Between the mechanism's steel side plate and the next pole's box is a 5.0 mm gap. Fill it with a piece that keeps the two apart, insulates, and carries a small spring. The same piece should fit left and right; we need 120,000 a year.

Sizes in mm from the rotor axis as (height, depth), angles from height towards depth:

- Room: heights −44.8 to 25, depths −26 to 26. Between heights −27 and −6 a moving yoke limits it to depth 22. Below height −27 it may reach depth 37.
- Two 5 mm rods pass through at radius 14.2. They swing from 133° to 169° and from 313° to 349°.
- Rivet heads, 5.2 across, stand on the side plate at (12, 22) and (8, −22).
- The end of a 4 mm pivot pin stands 0.25 mm proud of the side plate at (−34.5, 30.5).
- The spring, 4.5 outside and 3.7 inside, stands at (−34.5, 32.7) and pushes forwards with 1.6 N.

The piece must insulate and have an odd outline, but it carries little load. Injection-moulded PBT-GF30 V0 suits that.

It is 4.5 mm thick, so the pack goes together with 0.5 mm to spare, or 0.25 mm over the end of the pivot pin. A solid plate of that size would cool slowly and sink, so both faces are recessed to leave a 2 mm web inside a full-height border. Recesses that ended at depths −17 and 17 would not go far enough: the strips along front and back, up to 9 mm wide, and the spring's tower, 11 to 16 mm wide, would stay solid and 4.5 mm thick, so they would cool slowly and could sink. The recesses therefore follow the outline into them too, leaving walls of about 2 mm round the edge, the rivet holes and the spring's seat. The two halves mirror each other about the web, which lets one mould serve both sides.

Curved slots 5.8 mm wide give the rods 0.4 mm on each side over their whole swing. Holes of 5.5 mm clear the rivet heads and help to locate the piece.

The front edge drops to depth 21 under the yoke. Next to that a tower rises to the spring's seat. There a pip about 2.4 mm square enters the coil, and two cheeks 4.9 mm apart stand beside it, so the spring cannot walk off.

CAD program (CadQuery, mm):

```python
"""Spacer."""

from math import acos, atan2, cos, degrees, radians, sin, tan
import cadquery as cq

PITCH = 35
DRAFT = 0.5
BUTTON = (16.3, 59.5)
ROTOR = cq.Vector(94, 28.5)
SHELL = 14.25
FRAME_RIVETS = ((12, 22), (8, -22))
ROD_D = 5
ROD_R = 14.2
ROD_ANGLE = 133
SHEET = 1.5
LINK_PIVOT = cq.Vector(69, 74.5)
UPPER_LINK, LINK_ANGLE, CRANK_R, CRANK_ANGLE = 15.8, -57, 10, 64  # linkage that swings the rods
TOGGLE_SWING = 36
LEVER_SEAT = cq.Vector(BUTTON[1], 61.2)
FRAME_X = SHELL + SHEET


def polar(r, angle):
    return cq.Vector(r * cos(radians(angle)), r * sin(radians(angle)))


def bearing(v):
    return degrees(atan2(v.y, v.x))


KNEE = LINK_PIVOT + polar(UPPER_LINK, LINK_ANGLE)
CRANK_PIN = ROTOR + polar(CRANK_R, CRANK_ANGLE)
FOLDED = LINK_PIVOT + polar(UPPER_LINK, LINK_ANGLE - TOGGLE_SWING) - ROTOR
ROTOR_SWING = bearing(FOLDED) - CRANK_ANGLE - degrees(
    acos((FOLDED.Length**2 + CRANK_R**2 - (KNEE - CRANK_PIN).Length ** 2) / (2 * FOLDED.Length * CRANK_R)))


def outline(*points, r):
    return cq.Sketch().polygon([*points, points[0]]).vertices().fillet(r)


def arc_slot(r, start, angle, width, height):
    """A slot along an arc about the origin."""
    end, middle, w = start + angle, start + angle / 2, width / 2
    first = polar(r + w, start)
    return (
        cq.Workplane("XY")
        .moveTo(first.x, first.y)
        .threePointArc(polar(r + w, middle), polar(r + w, end))
        .threePointArc(polar(r, end) + polar(w, end + 90), polar(r - w, end))
        .threePointArc(polar(r - w, middle), polar(r - w, start))
        .threePointArc(polar(r, start) + polar(w, start - 90), first)
        .close()
        .extrude(height)
    )


seat, half = LEVER_SEAT - ROTOR, (PITCH - SHELL - FRAME_X) / 2 - 0.25

# upper half, which narrows towards its face
spacer = (
    cq.Workplane("XY")
    .placeSketch(outline(
        (24, -26), (24, 25.9), (0, 25.9), (-6, 21), (-27, 21), (-30, seat.y + 3), (-39, seat.y + 3), (-43.5, 24),
        (-43.5, -6), (-31, -6), (-31, -26), r=1))
    .extrude(half, taper=DRAFT)
)

# notch for the spring, widest at the face
flare = half * tan(radians(DRAFT))
notch = (
    cq.Workplane("XY", origin=(seat.x, seat.y + 2, half))
    .rect(2 * (2.45 + flare), 4 + 2 * flare)
    .extrude(-half, taper=DRAFT)
)
spacer = spacer.cut(notch)

# pip that enters the spring's coil
pip = cq.Workplane("XY", origin=(seat.x, seat.y + 0.5, 0)).rect(2.4, 3).extrude(1.2, taper=DRAFT)
spacer = spacer.union(pip)

# recess, which leaves walls of 2 mm round the edge, under the spring's seat and round the rivet holes
pocket = (
    cq.Workplane("XY", origin=(0, 0, half))
    .placeSketch(outline(
        (22, -24), (22, 23.9), (0.7, 23.9), (-5.3, 19), (-28.6, 19), (-31, seat.y - 2), (-38.8, seat.y - 2), (-41.5, 23.6),
        (-41.5, -4), (-29, -4), (-29, -24), r=1))
    .extrude(1 - half, taper=DRAFT)
)
pocket = pocket.cut(cq.Workplane("XY").pushPoints(FRAME_RIVETS).circle(5.5 / 2 + 2).extrude(2 * half, taper=DRAFT))
spacer = spacer.cut(pocket)

# ways for the rods, and rivet holes
for angle in (ROD_ANGLE + 180, ROD_ANGLE):
    spacer = spacer.cut(arc_slot(ROD_R, angle, ROTOR_SWING, ROD_D + 2 * 0.4, half))
spacer = spacer.cut(cq.Workplane("XY").pushPoints(FRAME_RIVETS).circle(5.5 / 2).extrude(half))

result = spacer.mirror("XY", union=True)
```
